Datum: lower edge and centre of a press's plastic cover; x outward, heights upward.

- Lines a hand-hold through a hollow side ridge, so that fingers meet no cut edges and cannot reach the hot inside.
- Opening, at x = 200: 192 mm wide at the sill (height 42.5), 152 mm wide at the top (75.5), corner radii 9 and 20 mm. It narrows inward by 0.7° a side.
- Ridge: 3 mm walls. The outer one slopes from x = 168 at height 80 to x = 198 at 39.5. The inner wall's hidden face is near x = 137 at sill height.
- It goes in from outside and must stay in when pulled by hand.
- Warm: a heated platen lies below.
- Two per press, 20,000 a year.

The liner is a short tube through the ridge, open at both ends. PA6-GF30 keeps its shape in the warmth, and 2 mm walls leave a hand space about 27 mm high at the narrow end.

It follows the opening's taper with a 0.2 mm gap, so it slides in easily. The outer rim is cut to the ridge's slope and lies flush.

Two rails under the floor, 70 mm apart and 6 mm wide, hold it without screws. Their outer ends catch 0.6 mm behind the sill of the outer wall. Their inner ends stop just short of the inner wall, so the liner cannot be pushed far in.

It is moulded along its length: the taper serves as draft, and the core runs straight through.

The model, in OpenSCAD:

```openscad
// Pocket. The liner of the right ridge. x and z are in the cover's frame;
// y = 0 is the middle of the opening, 14 mm in front of the cover's centre.

$fn = 96;

DISC_Z = 167;
COVER_Z = 129;
COVER = 398;
COVER_WALL = 3;
DECK = DISC_Z - COVER_Z;
CREST = 80;
RIDGE_IN = 141;
RIDGE_OUT = 168;
SIDE_H = 39.5;
POCKET_GAP = 0.2;
BARBS = [35, -35];
BARB_H = 0.6;
BARB_END = 138;
POCKET_SILL = 42.5;
POCKET_TOP = 75.5;
POCKET_LONG = 96;
POCKET_SHORT = 76;
POCKET_WALL = 2;
POCKET_DRAFT = 0.7;

// Places children across the ridge at x, facing the deck; their y is up.
module inward(x) {
    translate([x, 0, 0]) rotate([90, 0, -90]) children();
}

// Where the ridge's outer slope lies at a height.
function chamfer_x(z, inset = 0) =
    let (slope = (COVER / 2 - 1 - RIDGE_OUT) / (CREST - SIDE_H))
    RIDGE_OUT + (CREST - z) * slope - inset * norm([1, slope]);

// The right ridge and the edge of the deck, with a rounded foot between them.
module ridge() {
    rotate([90, 0, 0])
        linear_extrude(2 * POCKET_LONG, center = true)
            offset(r = -16) offset(delta = 16)
                polygon([
                    [100, 0],
                    [chamfer_x(0), 0],
                    [RIDGE_OUT, CREST],
                    [RIDGE_IN, CREST],
                    [RIDGE_IN - 5, DECK],
                    [100, DECK],
                ]);
}

// The opening through a ridge; it narrows toward the deck.
module tunnel(inset = 0) {
    half_corner = tan(atan2(POCKET_TOP - POCKET_SILL, POCKET_LONG - POCKET_SHORT) / 2);
    start = COVER / 2 + 1;
    length = start - 120;

    // A rounded corner: its axis is fixed, the inset and the draft take from its radius.
    module corner(x, y, r, angle = 360) {
        r1 = r - inset;
        r2 = r1 - length * tan(POCKET_DRAFT);
        translate([x, y, 0])
            rotate_extrude(angle = angle)
                polygon([[0, 0], [r1, 0], [r2, length], [0, length]]);
    }

    inward(start)
        hull()
            for (side = [-1, 1]) {
                corner(side * (POCKET_LONG - 9 / half_corner), POCKET_SILL + 9, 9);
                corner(side * (POCKET_SHORT - 20 * half_corner), POCKET_TOP - 20, 20, angle = 180);
            }
}

BARB_X = chamfer_x(POCKET_SILL, COVER_WALL) - 0.2;

// The liner's outer shape. Two rails under its floor butt on the ridge's inner
// wall and snap behind the outer sill.
module pocket_form() {
    low = POCKET_SILL + (COVER / 2 + 1 - BARB_X) * tan(POCKET_DRAFT) - BARB_H;
    length = BARB_X - BARB_END;
    narrowing = 2 * length * tan(POCKET_DRAFT);

    intersection() {
        tunnel(POCKET_GAP);
        ridge();
    }
    inward(BARB_X)
        for (y = BARBS)
            translate([y, low + 1.3, 0])
                linear_extrude(length, scale = [1 - narrowing / 6, 1 - narrowing / 2.6])
                    square([6, 2.6], center = true);
}

difference() {
    pocket_form();
    tunnel(POCKET_GAP + POCKET_WALL);
}
```
